In a prosthetic hand a small worm swings the thumb through 95°. Design the wheel that it drives, at 25:1.

The worm is hardened steel with a single right-hand thread: module 0.6, pitch diameter 7 mm, outside diameter 8 mm, 25° flanks, thread 0.85 mm thick at the pitch line. Its axis crosses the wheel's at a right angle, 11 mm away.

The wheel isn't fixed to its shaft. It sits on a ground steel cone, 10 mm across at the large end, with 15° between side and axis and 3.4 mm long. The worm's axis passes 2.25 mm from the large end, toward the small one. A flat washer, 12.7 mm across and keyed to the shaft, presses on the wheel's other face with 660 N, 4.5 mm from the cone's large end. The drive gives up to 0.98 N m. When somebody knocks the thumb, the wheel must slip on the cone, somewhere between 1.5 and 2.2 N m, and the teeth must survive it. The mesh, the cone and the washer are greased. We need 100 a year, and have no hob of this size.

Slipping decides two things here. The wheel has to run on steel without seizing, so it is phosphor bronze. And after a slip any tooth may face the worm, so it has all 25 teeth, though the thumb swings only 95°.

Throat and conical bore are turned in one chucking, which keeps the teeth true to the cone. The bore opens to 10 mm over the full 4.5 mm width. With 660 N and a friction of 0.1, the cone gives about 1.2 N m and the washer 0.3, so it slips at 1.5.

The outside is 16.4 mm, with a throat of 3 mm radius that wraps the worm, so the flanks touch along lines instead of points. Without a hob, each gap is profiled on an indexer to the shape that the thread sweeps, with 0.07 mm of backlash.

At 2.2 N m a tooth carries 2.2 / 0.0075 = 293 N. With a root 1.25 mm thick that bends it with 6 × 293 × 0.62 / (4.5 × 1.25²) = 155 MPa.

CAD program (build123d, mm):

```python
"""Rotator wheel. The origin is on its axis, in the middle of its width; the bore's large end is up, at z = 2.25."""

from math import asin, atan, cos, degrees, hypot, radians, sin, sqrt, tan
from build123d import *

SIDES = (1, -1)
CUT = Mode.SUBTRACT
MODULE, TEETH, WHEEL_W, WHEEL_R, WORM_PITCH_D, PRESSURE_ANGLE, BACKLASH = 0.6, 25, 4.5, 8.2, 7, 25, 0.07
ADDENDUM, TIP_PLAY, THREAD_T = 0.5, 0.12, 0.85  # stub teeth; the steel thread is thinner than the bronze tooth
MOTOR_Z = -(MODULE * TEETH + WORM_PITCH_D) / 2
CONE_R = 5
CONE_ANGLE = 15


def polar(r, angle):
    return r * cos(radians(angle)), r * sin(radians(angle))


WORM_R = WORM_PITCH_D / 2 + ADDENDUM
THROAT_R = WORM_PITCH_D / 2 - ADDENDUM
FLANK_SLOPE, TOOTH_ANGLE = tan(radians(PRESSURE_ANGLE)), 360 / TEETH


def meshing_point(reach, z, side):
    """Radius and angle on the wheel of what a flank of the worm touches, at a reach from the worm's axis and z off the wheel's middle."""
    r, pitch_r, depth = hypot(reach, z), MODULE * TEETH / 2, reach - WORM_PITCH_D / 2
    along = side * ((THREAD_T + BACKLASH) / 2 - (r - WORM_PITCH_D / 2) * FLANK_SLOPE) + MODULE / 2 * asin(z / r)
    contact = depth / (side * FLANK_SLOPE * reach / r + MODULE / 2 * z / r**2)
    return hypot(pitch_r - depth, contact), degrees(atan(contact / (pitch_r - depth)) + (along - contact) / pitch_r)


def tooth_gap():
    """The room that the worm's thread sweeps in the wheel, on the x axis."""
    sections = []
    for z in [k * (WHEEL_W + 0.2) / 6 for k in range(-3, 4)]:
        tip, end, floor = sqrt(WORM_R**2 - z**2), THROAT_R - 0.2, -MOTOR_Z - sqrt((WORM_R + TIP_PLAY) ** 2 - z**2)
        flanks = [[meshing_point(reach, z, s) for reach in (tip, (tip + end) / 2, end)] for s in SIDES]
        a, b = [[(*polar(*point), z) for point in ((floor, flank[0][1]), *flank)] for flank in flanks]
        sections.append(Wire([Edge.make_line(*a[:2]), Edge.make_three_point_arc(*a[1:]), Edge.make_line(a[3], b[3]),
                              Edge.make_three_point_arc(*b[:0:-1]), Edge.make_line(b[1], b[0]), Edge.make_line(b[0], a[0])]))
    return Solid.make_loft(sections)


def throated_wheel(gaps):
    # The throat wraps the worm, so that the flanks bear on lines across the whole face, mostly on two teeth at once
    gap = tooth_gap()
    with BuildPart() as wheel:
        Cylinder(WHEEL_R, WHEEL_W)
        Torus(-MOTOR_Z, THROAT_R, mode=CUT)
        for k in gaps:
            add(Rot(0, 0, (k + 0.5) * TOOTH_ANGLE) * gap, mode=CUT)
    return wheel.part


CONE_TAPER = tan(radians(CONE_ANGLE))
ROTATOR_WHEEL_BLANK = [(CONE_R - WHEEL_W * CONE_TAPER, -WHEEL_W / 2), (WHEEL_R, -WHEEL_W / 2), (WHEEL_R, WHEEL_W / 2), (CONE_R, WHEEL_W / 2)]

teeth = throated_wheel(range(TEETH))
with BuildPart() as wheel:
    add(teeth)
    Cone(ROTATOR_WHEEL_BLANK[0][0], CONE_R, WHEEL_W, mode=CUT)

result = wheel.part
```
